The canopy closes the top of a small folding quadcopter over its main board and GPS aerial, which must receive through it; 100,000 are needed a year. Measured from the centreline (x), rearward (y) and up from the floor (z), the frame's rim meets it at z = 43.5 at the nose, 47 from y = 14 to 19, 30 from y = 24 to 53 and 36.2 behind y = 74, and the frame can be joined to it from below at (±20.6, -30, 37.3), (±10.5, 73, 39.1) and inside two hollow arm posts of 3.7 mm bore at (±24, -6, 37.3). Round each post a spring 8.4 mm across pushes up with as much as 17 N from z = 49.45, and in a hard landing the arm's root presses up on the rim with about 70 N. A power button 10.4 mm across rises at y = 9, and 4 mm sensors look out sideways at y = 29, z = 40. A polycarbonate strip is glued on round the nose, down to z = 45.3, and a light at (0, -46, 43) shines up and forward into it. Folded arms lie alongside, 20.4 mm from the centreline at y = 20. Use is outdoors in dry weather.

The GPS aerial rules out metal, and a curved shell with bosses at 100,000 a year suits injection-moulded ABS. The sides are 1.0 mm thick and the roof 1.4 mm. Solid fairings round the two side sensors would be 3.1 mm thick, three times as much as the sides, so they would sink and slow the moulding. Each therefore has a pocket from below, under the sensor's hole, 1.1 mm wide and 7 mm deep, which leaves 1.0 to 1.3 mm on either side of it.

Behind the shoulders the body narrows to 17.9 mm each side, so that the folded arms fit beside it. Two 3.5 mm bosses reach down into the hollow arm posts and take screws from below; four more bosses take the other screws, so none shows on top. Crossed ribs round each post boss end at z = 49.45. They seat the spring and tie the boss to the wall that the arm's root lifts against in a landing.

The button's hole is 10.8 mm, which leaves 0.2 mm all round. Everything draws vertically except the two 4.1 mm sensor holes, which need a slide each. Two slots near the tail let warm air out.

CAD program (build123d, mm):

```python
"""Canopy."""

import functools
import math
from build123d import *

WALL = 1.1
DRAFT, PIN_DRAFT = 1, 0.6
PILOT = 1.3
BOSS = 3.6
SIDES = (1, -1)
FRONT_PIVOT = (24, -6, 33)
PIVOT_BOSS = 3.5
DETENT_LOW = 9.7
DETENT_T = 1.4
DETENT_H = 1
DETENT_LEFT = 0.25
SPRING_D = 8.4
SPRING_FITTED = 5.1
WASHER_Z = DETENT_LOW + DETENT_LEFT * DETENT_H
SPRING_SEAT = WASHER_Z + DETENT_T + SPRING_FITTED
RIM_Z = 43.5
DECK_LOW = 36.2
DECK_TOP = 37.3
WAIST_Z = 30
TAIL_Y = 78
NOSE = [(0, -53.4), (17.5, -53, 2), (26.5, -42.5, 1), (29.5, -20, 40)]
CANOPY_PLAN = NOSE + [(30.7, -6, 20), (30, 3, 1), (17.9, 20, 7), (17.9, TAIL_Y, 2.6), (0, TAIL_Y)]
CANOPY_DRAFT, ROOF = 1.5, 1.4
DOME_ROWS = [(-57, 46.9, 4.6), (-47, 49.5, 4), (-37, 51.5, 3.8), (-25, 52.8, 3.4), (-10, 53.5, 3.1), (8, 53.7, 3.8), (28, 53.5, 6.4), (48, 52.6, 7.4), (66, 50.9, 7),
    (82, 48.6, 6)]  # y, crown, drop at the side
DOME_HALF = 33
BROW = [  # the bevel round the nose: a point on its lower edge and one on its upper edge
    ((0, -53.4, 46.3), (0, -50, 48.8)), ((9, -53.3, 46.2), (8, -49.2, 48.8)), ((17.5, -52.6, 45.9), (14.6, -46.2, 49)), ((23, -47.6, 45.8), (19, -42.6, 49.4)),
    ((26.6, -41.5, 46.2), (22.2, -37.6, 49.9)), ((28.2, -30, 48.9), (25.3, -28.5, 50.6)), ((29.7, -18, 49.7), (27.8, -17, 50.9)),
    ((32.4, -3, 49.4), (30.8, -3, 51.2))]
STRIP_LOW, STRIP_END = 45.3, [(-41, 45.3), (-35, 46.8), (-30, 51.5)]
STRIP_STEP = (13, 14.4, 0.5)  # its lower edge steps up in the middle: x at the top, x at the foot, height
STRIP_WINDOW = (0, -49.3, 16, 4)  # in its bed, for the nose light
GROOVE = [(12.1, -16), (13, -16), (13.3, 30), (14.4, 63), (9.4, 63), (11.9, 36)]
LEDGE = [(24.1, -33), (26.1, -24), (27.6, -16), (31.4, -4), (33, -4), (33, -33)]  # the dome's edge runs on from the strip to the shoulder
GROOVE_DEPTH, VENT = 0.45, (11.9, 61.8, 4.2, 1.6)
FIN_ROWS = [(28, 50.9), (46, 51.8), (64, 50.8)]  # y and top of the ridges beside the grooves
BUTTON_Y = 9
BUTTON_D = 10.4
BUTTON_SEAT = 51.5
SIDE_PORT = (20.2, 29, 40)
PORT_POCKET = [(WAIST_Z, 1.1, 6.8), (WAIST_Z + 7, 0.95, 5.6)]  # under a side sensor's hole: z, width and length
UPPER_SEAM = [(-60, RIM_Z), (3, RIM_Z), (14, 47), (19, 47), (24, WAIST_Z), (53, WAIST_Z), (74, DECK_LOW), (95, DECK_LOW)]
SENSOR_D = 4
NOSE_SCREWS, TAIL_SCREWS, TAIL_SEAT = [(s * 20.6, -30) for s in SIDES], [(s * 10.5, 73) for s in SIDES], 38
UP = (Align.CENTER, Align.CENTER, Align.MIN)
ALONG_Y = Plane(origin=(0, 0, 0), x_dir=(1, 0, 0), z_dir=(0, -1, 0))  # sketches in x and z; heights run toward the nose


def lean(height, draft=DRAFT):
    return abs(height) * math.tan(math.radians(draft))


def whole(half):
    """A plan from its left half."""
    side = [p for p in half if p[0]]
    ends = [[p] if p[1] != q[1] else [] for p, q in ((half[0], half[1]), (half[-1], half[-2]))]
    return ends[0] + side + ends[1] + [(-p[0], *p[1:]) for p in reversed(side)]


def oblong(x0, x1, y0, y1, r=0):
    (x0, x1), (y0, y1) = sorted((x0, x1)), sorted((y0, y1))
    return [(x0, y0, r), (x1, y0, r), (x1, y1, r), (x0, y1, r)]


def around(x, y, width, length, r=0):
    return oblong(x - width / 2, x + width / 2, y - length / 2, y + length / 2, r)


def handed(points, side):
    return [(side * p[0], *p[1:]) for p in points]


def outline(points, z=0, inset=0, on=Plane.XY):
    """A sketch through corners (x, y, radius), z above a plane, with every edge moved in by inset."""
    if sum(p[0] * q[1] - q[0] * p[1] for p, q in zip(points, points[1:] + points[:1])) < 0:
        points = points[::-1]
    corners, runs = [Vector(p[0], p[1], z) for p in points], []
    for k, corner in enumerate(corners):
        before, after = (corner - corners[k - 1]).normalized(), (corners[(k + 1) % len(corners)] - corner).normalized()
        turn = math.atan2(before.cross(after).Z, before.dot(after))
        inward = Vector(-before.Y - after.Y, before.X + after.X).normalized()
        corner += inward * (inset / math.cos(turn / 2))
        if len(points[k]) > 2 and points[k][2]:
            r = max(points[k][2] - math.copysign(1, turn) * inset, 0.3)
            reach = r * math.tan(abs(turn) / 2)
            runs.append([corner - before * reach, corner + inward * math.copysign(r / math.cos(turn / 2) - r, turn), corner + after * reach])
        else:
            runs.append([corner])
    edges = []
    for run, following in zip(runs, runs[1:] + runs[:1]):
        edges += [Edge.make_three_point_arc(*run)] if len(run) > 1 else []
        edges.append(Edge.make_line(run[-1], following[0]))
    return on * Face(Wire(edges))


def block(points, z0, z1, inset=0, draft=DRAFT, on=Plane.XY, mode=Mode.ADD):
    """A drafted prism: the outline stands at z0 and narrows toward z1."""
    return loft([outline(points, z0, inset, on), outline(points, z1, inset + lean(z1 - z0, draft), on)], ruled=True, mode=mode)


def pegs(places, d, z0, z1, draft=DRAFT, on=Plane.XY, mode=Mode.ADD):
    """Round bosses or holes, d across at z0, that narrow toward z1."""
    with Locations(*[on.location * Location((x, y, z0), (0 if z1 > z0 else 180, 0, 0)) for x, y in places]):
        if draft:
            return Cone(d / 2, d / 2 - lean(z1 - z0, draft), abs(z1 - z0), align=UP, mode=mode)
        return Cylinder(d / 2, abs(z1 - z0), align=UP, mode=mode)


def holes(places, d, z0, z1, on=Plane.XY):
    return pegs(places, d, z0, z1, 0, on, Mode.SUBTRACT)


def pilots(places, z0, z1):
    """Deep cored holes for self-tapping screws that enter at z0."""
    return pegs(places, PILOT + 0.1, z0, z1, PIN_DRAFT, mode=Mode.SUBTRACT)


def across(profile, x0=-60, x1=60, mode=Mode.ADD):
    """A side view (y, z) drawn out across the craft."""
    return extrude(outline(profile, x0, on=Plane.YZ), x1 - x0, dir=(1, 0, 0), mode=mode)


def beyond(line, z):
    """The side view of all between a seam and the height z."""
    return line + [(line[-1][0], z), (line[0][0], z)]


def at_pivots(pivot):
    return [(s * pivot[0], pivot[1]) for s in SIDES]


@functools.cache
def dome(drop=0):
    """All that lies under the canopy's crown."""
    sections = []
    for y, crown, fall in DOME_ROWS:
        left, right = (DOME_HALF, y, crown - fall - drop), (-DOME_HALF, y, crown - fall - drop)
        feet = Wire.make_polygon([right, (-DOME_HALF, y, 20), (DOME_HALF, y, 20), left], close=False)
        sections.append(Wire([Edge.make_spline([left, (0, y, crown - drop), right]), *feet.edges()]))
    return Solid.make_loft(sections)


def brow_line(share):
    """A line round the nose: share 0 is the bevel's lower edge, 1 its upper edge."""
    half = [Vector(low) + (Vector(high) - Vector(low)) * share for low, high in BROW]
    points = [Vector(-p.X, p.Y, p.Z) for p in half[:0:-1]] + half
    return Edge.make_spline(points, parameters=list(range(len(points))))


@functools.cache
def above_brow(drop=0):
    return Solid.extrude(Face.make_surface_from_curves(brow_line(-0.5), brow_line(1.35)), (0, 0, 12)).moved(Pos(0, 0, -drop))


def crown_plan(inset, z):
    """The dome's edge behind the nose strip, as a sketch."""
    half = [Vector(*high[:2], z) + (Vector(*high[:2]) - Vector(*low[:2])).normalized() * inset for low, high in BROW[:-1]]
    rim = [Vector(-p.X, p.Y, z) for p in half[:0:-1]] + half
    return Face(Wire([Edge.make_spline(rim, parameters=list(range(len(rim)))), Edge.make_line(rim[-1], rim[0])]))


def strip_step(grow=0, mode=Mode.ADD):
    top, foot, high = STRIP_STEP
    step = whole([(0, STRIP_LOW + high), (top, STRIP_LOW + high), (2 * foot - top, STRIP_LOW - high), (0, STRIP_LOW - high)])
    return extrude(outline([(x, z - grow) for x, z in step], 40, on=ALONG_Y), 40, dir=(0, -1, 0), mode=mode)


@functools.cache
def strip_room(grow=0, draft=DRAFT):
    """The bed of the nose strip."""
    with BuildPart() as room:
        across(beyond([(-60, STRIP_LOW - grow)] + [(y + 0.3 * grow, z - grow) for y, z in STRIP_END], 56))
        strip_step(grow, Mode.SUBTRACT)
        inset = 0.2 + grow - 0.05 * (draft < 0)
        loft([crown_plan(inset + math.tan(math.radians(draft)) * (z - STRIP_LOW), z) for z in (42, 58)], ruled=True, mode=Mode.SUBTRACT)
    return room.part


@functools.cache
def canopy_skin(share=0):
    """The canopy's outside (share 0), its room (1), or the middle of its wall."""
    with BuildPart() as skin:
        block(whole(CANOPY_PLAN), 25, 58, share - lean(RIM_Z - 25, CANOPY_DRAFT), CANOPY_DRAFT)
        add(dome(share * ROOF), mode=Mode.INTERSECT)
        add(above_brow(share * 1.6), mode=Mode.SUBTRACT)
        if share:
            add(strip_room(share * WALL), mode=Mode.SUBTRACT)
    return skin.part


def side_plane(side):
    """Sketches in side * y and z; heights run outward."""
    return Plane(origin=(0, 0, 0), x_dir=(0, side, 0), z_dir=(side, 0, 0))


with BuildPart() as grooves:
    for side in SIDES:
        for plan in (GROOVE, LEDGE):
            block(handed(plan, side), 45, 56, draft=0)
    add(dome(GROOVE_DEPTH), mode=Mode.SUBTRACT)
with BuildPart() as inside:
    pegs(NOSE_SCREWS, BOSS, DECK_TOP, 54, -DRAFT)
    pegs(TAIL_SCREWS, BOSS, TAIL_SEAT + WALL, 54, -DRAFT)
    pegs(at_pivots(FRONT_PIVOT), PIVOT_BOSS, DECK_TOP, 54, -PIN_DRAFT)
    for x, y in at_pivots(FRONT_PIVOT):  # ribs seat the arm's spring, and tie the boss to the wall that the arm's root bears on in a landing
        for rib in (around(x + math.copysign(1.5, x), y, SPRING_D + 4, WALL), around(x, y, WALL, SPRING_D + 1)):
            block(rib, FRONT_PIVOT[2] + SPRING_SEAT, 54, draft=-DRAFT)
    pegs([(0, BUTTON_Y)], BUTTON_D + 3, BUTTON_SEAT, 54, 0)
with BuildPart() as room:
    add(canopy_skin(1))
    add(inside.part, mode=Mode.SUBTRACT)
with BuildPart() as canopy:
    add(canopy_skin())
    add(strip_room(), mode=Mode.SUBTRACT)
    x, y, z = SIDE_PORT
    for side in SIDES:
        loft([outline([(side * a, b) for a, b in ((14.2, top - 1.6), (16.9, top - 1.6), (16.2, top - 0.3), (14.9, top))], -at, on=ALONG_Y)
            for at, top in FIN_ROWS])  # ridges
        port = [(side * y - 4.4, WAIST_Z), (side * y + 4.4, WAIST_Z), (side * y + 3.2, z + 3.3, 3.1), (side * y - 3.2, z + 3.3, 3.1)]
        loft([outline(port, 17.3, -0.3, side_plane(side)), outline(port, x + 0.3, 0, side_plane(side))], ruled=True)  # fairing of the side sensor
        block(oblong(side * x, side * 30, y - 9, y + 9), WAIST_Z, 50, lean(z - WAIST_Z), -DRAFT, mode=Mode.SUBTRACT)
    across(beyond(UPPER_SEAM, 20), mode=Mode.SUBTRACT)
    add(grooves.part, mode=Mode.SUBTRACT)
    add(room.part, mode=Mode.SUBTRACT)
    add(inside.part & canopy_skin(0.5))
    for side in SIDES:
        block(around(side * VENT[0], *VENT[1:]), 52, 47, mode=Mode.SUBTRACT)
        holes([(side * y, z)], SENSOR_D + 0.1, 16, x + 1, side_plane(side))
        loft([outline(around(side * (x - 1.4), y, *size), at) for at, *size in PORT_POCKET], ruled=True, mode=Mode.SUBTRACT)  # keeps the fairing from sinking
    holes([(0, BUTTON_Y)], BUTTON_D + 0.4, 50, 56)
    block(around(*STRIP_WINDOW), RIM_Z, STRIP_LOW + 2.1, draft=4, mode=Mode.SUBTRACT)
    pilots(NOSE_SCREWS + at_pivots(FRONT_PIVOT), DECK_TOP, 49.4)
    pilots(TAIL_SCREWS, TAIL_SEAT + WALL, 48)

result = canopy.part
```
